A forklift's mast rocks on the axle tubes, 10° back and 6° forward, and hangs there by two of these pieces; 400 a year. Take the axle's centre as zero. Bronze half shells of 110 mm outside diameter and 40 mm between flanges surround the tube. The upper one belongs in this piece; a bolted cap holds the lower one from beneath, its two M16 bolts 76 mm before and behind the centre, reaching 28 mm up. The cap is 190 mm long and 72 mm deep. The piece joins the mast's foot plate 215 mm below the centre and a cross tie 325 mm above it. On that tie, centred 145 mm ahead of the axle, stands a 100 mm wide post that pulls up with 14 kN. Each piece passes 38 kN horizontally and 16 kN vertically to the tube.

The piece hooks over the tube from above, so the whole mast can be lowered on before the caps are fitted. It is S355 plate, 40 mm thick to fill the shells, and flame cut.

Ahead of the tube it runs from the foot plate up to the tie, where it is 100 mm wide and lies right under the post, so the post's pull goes straight down. The leg beside the cap is 75 mm wide and stands 25 mm clear of it. Taking foot and tie as supports, 38 kN bends this leg with about 130 MPa. Straight above the seat 115 mm of steel remain, square to the sloping edge 65 mm, and behind the seat 40 mm, of which the M16 thread takes 16 mm in mid-plate.

Welding would put two finished bores out of line. So the 110 mm seat and the joint face are cut with stock, and milled in line once the mast is welded; four 6.6 mm holes hold the plate for that. The M16 threads are then tapped 32 mm deep.

CAD program (FreeCAD, mm):

```python
"""Pivot bracket. The origin is the axle's centre, in the middle of the plate's thickness; x points to the truck's rear, y up."""

import math
import FreeCAD as App
import Part
from FreeCAD import Vector


def pairs(*spots): return [(s * u, v) for s in SIDES for u, v in spots]


SIDES = (1, -1)
PITCH = {3: 0.5, 6: 1, 8: 1.25, 10: 1.5, 12: 1.75, 16: 2, 20: 2.5}
CLEAR = {3: 3.4, 6: 6.6, 8: 9, 10: 11, 12: 13.5, 16: 17.5, 20: 22}
FRONT_TYRE_D = 700
AXLE_Z = FRONT_TYRE_D / 2
PIVOT_T = 40
BUSH_D = 110
CAP_BOLT_Y = 76
MAST_FOOT = 135
TIE_Z = (675, 860)
Y = Vector(0, 1, 0)
Z = Vector(0, 0, 1)


def run(points):
    """Lines through (u, v), with an arc at each corner that is given as (u, v, radius)."""
    spots, ends, arcs = [Vector(p[0], p[1], 0) for p in points], [], {}
    for k, here in enumerate(spots):
        if len(points[k]) == 2:
            ends.append((here, here))
            continue
        back = (spots[k - 1] - here).normalize()
        on = (spots[(k + 1) % len(spots)] - here).normalize()
        half, r = back.getAngle(on) / 2, points[k][2]
        ends.append((here + back * (r / math.tan(half)), here + on * (r / math.tan(half))))
        middle = here + (back + on).normalize() * (r / math.sin(half) - r)
        arcs[k] = Part.Arc(ends[k][0], middle, ends[k][1]).toShape()
    edges = []
    for k, (a, b) in enumerate(zip(ends, ends[1:] + ends[:1])):
        if k in arcs:
            edges.append(arcs[k])
        if (a[1] - b[0]).Length > 1e-6:
            edges.append(Part.LineSegment(a[1], b[0]).toShape())
    return Part.Wire(edges)


def drill(part, d, depth, starts, way):
    for start in starts:
        part = part.cut(Part.makeCylinder(d / 2, depth, Vector(*start), way))
    return part


def tap(part, d, depth, starts, way):
    """Blind threads; the core hole runs two pitches further."""
    pitch = PITCH[d]
    part = drill(part, d, depth, starts, way)
    return drill(part, d - pitch, depth + 2 * pitch, starts, way)


def level(spots, z):
    return [(u, v, z) for u, v in spots]


CAP_Y = CAP_BOLT_Y + 19
BRACKET_HOLES = [(-160, -120), (-140, 220), (-110, 70), (40, 85)]


def pivot_bracket_outline():
    return run([
        (-195, MAST_FOOT - AXLE_Z),
        (-110, MAST_FOOT - AXLE_Z),
        (-CAP_Y - 25, -60, 20),
        (-CAP_Y - 25, 0, 12),
        (CAP_Y, 0),
        (CAP_Y, 75, 30),
        (-95, TIE_Z[0] - AXLE_Z - 60, 60),
        (-95, TIE_Z[0] - AXLE_Z),
        (-195, TIE_Z[0] - AXLE_Z),
    ])


profile = Part.Face(pivot_bracket_outline())
profile.translate(Vector(0, 0, -PIVOT_T / 2))
bracket = profile.extrude(Vector(0, 0, PIVOT_T))
bracket = drill(bracket, BUSH_D, PIVOT_T, level([(0, 0)], -PIVOT_T / 2), Z)
bracket = drill(bracket, CLEAR[6], PIVOT_T, level(BRACKET_HOLES, -PIVOT_T / 2), Z)
bracket = tap(bracket, 16, 32, level(pairs((CAP_BOLT_Y, 0)), 0), Y)

result = bracket.removeSplitter()
Part.show(result)
```
